- Carries one side of a gripper's body on its tilt axis while the clamping screws are out, and passes a lead. About 1 kg rests on two hubs; they turn by hand through 180°.
- 2,000 a year; the same part serves both sides.
- Datum: where the tilt axis meets the fork's inner face; z toward the body, y up.
- Fork: groove 20 wide and 4 deep, its bottom corners R5.2, open at the top, closed at y -25.5. The fork's top is R22.5 about the axis.
- Keeper: an M2 screw that enters the groove from one side at y -11, z -2.8 and ends 3.5 from its middle, so that the wires can pass. On the other hub it enters from the opposite side.
- Body: steel bore Ø12 as far as z 5.7, then an O-ring 11.5 × 1.5 as far as z 7.7, then a Ø12.2 hole.
- Lead: four 1 mm wires with a 7.3 × 3.3 mm plug already fitted. They enter the groove near its floor, from the body's side at about y -23, come up it and turn in along the axis. Only one of the two hubs has them.
- Bung: silicone, 4 long, pressed into the bore at the stub's tip to seal it; slit round the wires in one hub, blind in the other.

This is a lightly loaded bearing that turns a few times a year. Acetal runs dry on steel, and at this number moulding is the cheap way to a hollow shape.

The stub is 10.5 mm long, so it passes the O-ring and enters the hole behind. It tapers from Ø11.85 to Ø11.65 for draft, with a smaller tip that leads it through the ring. The bore is 8.25 mm at its narrowest. The plug measures 8.0 mm corner to corner, so it goes through.

A plate 1.3 mm thick and 18.4 mm wide slides down the groove and stands on its floor. At 18.4 mm it clears the groove's rounded corners. Behind the plate, a hoop of 1.2 mm ribs, open at the bottom, keeps a channel for the wires. The keeper screw passes through a slot in one of these ribs, so the hub cannot lift out. Both ribs are slotted, because the screw comes from the opposite side on the other hub.

The part in build123d (millimetres):

```python
"""Tilt hub. Slides down the fork's groove and carries the body's steel bore; origin on the tilt axis, z toward the body."""

from build123d import *

CLEARANCE = {2: 2.4, 2.5: 2.9, 3: 3.4, 4: 4.5, 5: 5.3}
TILT_Z = 51
CHEEK_R = 22.5
GROOVE_DEPTH = 4
GROOVE_W = 20
GROOVE_Z = 25.5
KEEPER_Z = 40
HUB_D = 12
HUB_BORE = 8.6
HUB_L = 10.5
HUB_PLATE = 1.3
HUB_RIB = 1.2


def turned(*profile):
    """A solid of revolution about z from (diameter, height) corners."""
    return Solid.revolve(Face(Wire.make_polygon([(d / 2, 0, z) for d, z in profile])), 360, Axis.Z)


class Bore(BasePartObject):
    """A stepped hole down from the current locations: (diameter, depth) corners from its mouth to its end."""

    def __init__(self, *steps):
        super().__init__(turned((0, 0), *[(d, -z) for d, z in steps], *([(0, -steps[-1][1])] if steps[-1][0] else [])), mode=Mode.SUBTRACT)


foot, back = GROOVE_Z + 0.1 - TILT_Z, GROOVE_DEPTH - 0.1
with BuildPart() as hub:
    with BuildSketch() as plate:
        Circle(CHEEK_R - 0.1)
        Rectangle(2 * CHEEK_R, -foot, align=(Align.CENTER, Align.MAX))
        Rectangle(GROOVE_W - 1.6, 3 * CHEEK_R, mode=Mode.INTERSECT)
    extrude(amount=-HUB_PLATE)
    with BuildSketch():  # a hoop of rib, open below, in which the lead runs
        add(plate.sketch)
        Rectangle(HUB_BORE + 2 * HUB_RIB, 3 * CHEEK_R, mode=Mode.INTERSECT)
        with Locations((0, CHEEK_R - 2)):
            Rectangle(HUB_BORE, 3 * CHEEK_R, align=(Align.CENTER, Align.MAX), mode=Mode.SUBTRACT)
    extrude(amount=-back)
    with Locations((0, KEEPER_Z - TILT_Z, -HUB_PLATE)):  # for the keeper screw
        Box(GROOVE_W, CLEARANCE[2], back, align=(Align.CENTER, Align.CENTER, Align.MAX), mode=Mode.SUBTRACT)
    with Locations((0, foot)):
        Box(HUB_BORE, 15, 2 * back, mode=Mode.SUBTRACT)
    add(turned((0, 0), (HUB_D - 0.15, 0), (HUB_D - 0.35, HUB_L - 0.6), (HUB_D - 1.2, HUB_L), (0, HUB_L)))
    fillet(hub.edges().filter_by(GeomType.CIRCLE).filter_by(lambda e: abs(2 * e.radius - HUB_D + 0.15) < 0.01), 0.4)
    with Locations((0, 0, HUB_L)):
        Bore((HUB_BORE - 0.35, 0), (HUB_BORE - 0.1, HUB_L + HUB_PLATE))

result = hub.part
```
